- Joins a removable rotor arm to the welded aluminium hub of a large drone. The arm comes off for every road trip.
- Datum: the plane where the arm's end face stops, on the arm's axis; plus is outward.
- Hub side: a skin 2.5 mm thick, 210.8 mm outside, ends at −24.
- Arm side: two rings inside the arm, bored 198 H8 from 0 to 36 and 184 H8 from 210 to 240. The arm is 209.2 mm outside at 0.
- Each ring has six 6.6 mm holes, at 20 and at 228 on the arm's skin, at 30° from the arm's top and every 60°. They stand square to the tapered skin, so their outer ends lean 1.9° from radial, away from the hub.
- Load: 1.7 kN·m bending at the datum, from thrust or landing.
- Keep a way 150 mm wide open inside for cooling air and coiled leads.
- Rain and forest dirt. 120 a year.

Screws that are undone for every trip shouldn't carry the bending, so two cylindrical lands do. They are 197.88 and 183.88 mm across, 0.12 mm under the rings' bores, and sit 207 mm apart centre to centre. Neither then takes more than about 1,700/0.207 = 8 kN. The outer land is the smaller one, so the arm slides over it freely and meets both fits only at the end.

It is turned from thick 6061 tube, which can be welded to the hub, with lands and collar in one set-up so that they run true. The collar is 24 mm long and serves as the arm's stop; it also keeps the weld's heat away from the lands. Behind it a 20 mm spigot centres the hub's skin.

The wall is 2.5 mm between the lands and about 9 to 10 mm in two bands under the twelve M6 threads. The narrowest bore is 166 mm.

CAD program (build123d, mm):

```python
"""Root sleeve. Carries an arm, which comes off for the road. Its two lands take the moment, about 8 kN each, and its collar is the stop; the screws only keep the arm on, so that any arm fits any sleeve"""

import math
from build123d import *

ARM_R, ARM_TAPER = 125, 0.034   # radius of the cone at the hub's centre, and its loss a millimetre
ROOT_WALL = 2.5
JOINT_AT = 600
COLLAR_L, SPIGOT_L, SLEEVE_L, SLEEVE_WALL = 24, 20, 240, 2.5                        # the collar keeps the weld away from the lands
MOUTH_LAND, NOSE_LAND, LAND_PLAY = 198, 184, 0.12                                   # the arm's two rings slide onto these, greased, H8/e7
MOUTH_RING_L = 36
NOSE_RING_L = 30
BAND_L, BAND_BORE, MOUTH_BAND, MOUTH_BORE = 24, 166, (10, 30), 178                  # thick bands for the screws
ARM_SCREWS_AT, ARM_SCREW_ANGLES = (JOINT_AT + sum(MOUTH_BAND) / 2, JOINT_AT + SLEEVE_L - BAND_L / 2), [30, 90, 150, 210, 270, 330]
DOWN = (Align.CENTER, Align.CENTER, Align.MAX)


def arm_radius(along):
    return ARM_R - ARM_TAPER * along


TAPER_ANGLE = math.degrees(math.atan(ARM_TAPER))
ALONG_ARM = Rot(0, 90, 0) * Rot(0, 0, 90)           # z along the arm, x across it, y up


def half_section(points):
    """The (r, z) outline of a turned piece."""
    with BuildSketch(Plane.XZ) as section:
        with BuildLine():
            Polyline(*points, close=True)
        make_face()
    return section.sketch


MOUTH_LAND_R, NOSE_LAND_R = (MOUTH_LAND - LAND_PLAY) / 2, (NOSE_LAND - LAND_PLAY) / 2
NOSE_RING_AT = SLEEVE_L - NOSE_RING_L
SLEEVE_CONE = [(NOSE_LAND_R, NOSE_RING_AT - 2), (MOUTH_LAND_R - 1, MOUTH_RING_L + 3)]


def sleeve_radius(z):
    """On the cone between the two lands, which stays clear of the arm."""
    (r0, z0), (r1, z1) = SLEEVE_CONE
    return r0 + (r1 - r0) * (z - z0) / (z1 - z0)


JOINT_R, COLLAR_R = arm_radius(JOINT_AT), arm_radius(JOINT_AT - COLLAR_L)
SPIGOT_R, SLEEVE_FOOT = round(COLLAR_R - ROOT_WALL - 0.2, 1), -COLLAR_L - SPIGOT_L
SLEEVE_NOSE = [(NOSE_LAND_R - 1, SLEEVE_L), (NOSE_LAND_R, SLEEVE_L - 3), *SLEEVE_CONE, (MOUTH_LAND_R, MOUTH_RING_L), (MOUTH_LAND_R, 0), (JOINT_R, 0), (COLLAR_R, -COLLAR_L)]
SLEEVE_TAIL = [(SPIGOT_R - 1, SLEEVE_FOOT), (SPIGOT_R, SLEEVE_FOOT + 1), (SPIGOT_R, -COLLAR_L), (COLLAR_R, -COLLAR_L)]
SLEEVE_RECESS = [(MOUTH_BORE / 2, MOUTH_BAND[1]), *[(sleeve_radius(MOUTH_BAND[1] + 24) - SLEEVE_WALL, MOUTH_BAND[1] + z) for z in (16, 24)], (NOSE_LAND_R - SLEEVE_WALL, SLEEVE_CONE[0][1])]
SLEEVE_MOUTH = [(SPIGOT_R - SLEEVE_WALL, SLEEVE_FOOT), (SPIGOT_R - SLEEVE_WALL, -COLLAR_L / 2), (MOUTH_BORE / 2, MOUTH_BAND[0])]
SLEEVE_BORE = SLEEVE_MOUTH + SLEEVE_RECESS + [(BAND_BORE / 2, SLEEVE_L - BAND_L), (BAND_BORE / 2, SLEEVE_L)]
SLEEVE = Pos(JOINT_AT, 0, 0) * ALONG_ARM


def on_arm(along, angle):
    """A frame on the arm's skin, so many degrees from its top seam."""
    return Rot(-angle, 0, 0) * Pos(along, 0, arm_radius(along)) * Rot(0, TAPER_ANGLE, 0)


ARM_SCREW_SEATS = [on_arm(x, a) for a in ARM_SCREW_ANGLES for x in ARM_SCREWS_AT]
SLEEVE_SEATS = [SLEEVE.inverse() * seat for seat in ARM_SCREW_SEATS]

with BuildPart() as sleeve:
    revolve(half_section(SLEEVE_NOSE + SLEEVE_TAIL[-2::-1] + SLEEVE_BORE), Axis.Z)
    with Locations(*SLEEVE_SEATS):
        Cylinder(3, 20, align=DOWN, mode=Mode.SUBTRACT)

result = sleeve.part
```
